In a chiller's refrigerant circuit, a copper capillary of 2.0 mm outside diameter feeds a stainless steel evaporator tube of 10 mm outside and 8 mm inside diameter. This part joins the two and closes the ring between them. The tube's end is cut square and points straight down; the capillary comes from below on the same axis, and its tip stands 14 mm inside the tube. Both joints are silver brazed by torch and must bear 25 bar, at down to about -30 °C. A foam sleeve of 10 mm bore is later pushed over the tube's end and over this part, so nothing may stand out beyond the tube. Only 1,000 a year are wanted.

Two concentric brazed joints need close, true diameters, so the bush is turned from bar in one setting. C360 brass cuts fast and takes silver solder to both copper and stainless steel.

The 7.94 mm spigot enters the 8 mm tube with 0.06 mm play, a gap that draws the solder in. It is 8 mm long. At 25 bar the thrust is 2.5 × π × 4² = 126 N, on 200 mm² of joint: 0.6 MPa. A 0.4 mm chamfer leads it in.

The 3 mm head is 10 mm across, the same as the tube. It stops the bush at the right depth and lets the foam sleeve pass. The 2.1 mm bore guides the capillary over 11 mm. With its tip 14 mm inside, the capillary stands 6 mm clear of the bush, so solder that runs through does not close its fine bore.

The model, in OpenSCAD:

```openscad
// Capillary bush. Origin: the shoulder that meets the tube's end.
// Drawn upside down: in place the spigot points up into the tube.

$fn = 96;

COIL_TUBE = [10, 1];
WIDE_TUBE = [7.94, 0.75];
BUSH_L = 8;
BUSH_HEAD = 3;
BUSH_BORE = 2.1;

r = WIDE_TUBE[0] / 2;
head = COIL_TUBE[0] / 2;
bore = BUSH_BORE / 2;

// A solid of revolution about z, from [radius, z] corners.
module turned(profile) {
    rotate_extrude()
        polygon(profile);
}

turned([
    [bore, -BUSH_L],
    [r - 0.4, -BUSH_L],
    [r, 0.4 - BUSH_L],
    [r, 0],
    [head, 0],
    [head, BUSH_HEAD],
    [bore, BUSH_HEAD]
]);
```
